The drive wheel of a small driverless cart turns on a 20 mm axle, and at each end something must hold the parts on it.
- Each end of the axle has an M8 thread and stops 0.5 mm inside the face of the last part on it.
- At one end that part is a ball bearing, 20 × 42 mm, with an inner ring 27 mm across. The outer ring stands still, and a fixed cover with a 36 mm bore surrounds the place.
- At the other end it is a belt pulley with a 20 mm bore.
- Scrubbing in a bend, the tyre pushes sideways with up to 310 N.
- The same piece should serve both ends, so 200 are needed a year.

A disc under an M8 screw does the job at both ends. Since the axle stops 0.5 mm short, the disc bears on the bearing's ring or the pulley and never on the axle itself, so the screw really clamps.

Its outside is 27 mm, the same as the inner ring. That gives a seat 3.5 mm wide round the axle and stays off the outer ring, which doesn't turn. To the fixed cover there are 4.5 mm all round.

The hole is 9 mm. An ordinary M8 washer, 16 mm across, would only land on the end of the axle. I make the disc 5 mm thick, because a large washer, 24 mm across but only 2 mm thick, would dish into the gap in front of the axle as the screw is tightened.

Flat, round and with one hole, it is laser cut from S235 and zinc plated, with no machining.

The part in CadQuery (millimetres):

```python
"""Axle end plate."""

import cadquery as cq

PLATE = 5
CLEAR = {3: 3.4, 4: 4.5, 5: 5.5, 6: 6.6, 8: 9}  # ISO 273 medium
END_PLATE_D = 27

outside = END_PLATE_D
bore = CLEAR[8]
length = PLATE

result = cq.Workplane("XY").circle(outside / 2).circle(bore / 2).extrude(length)
```
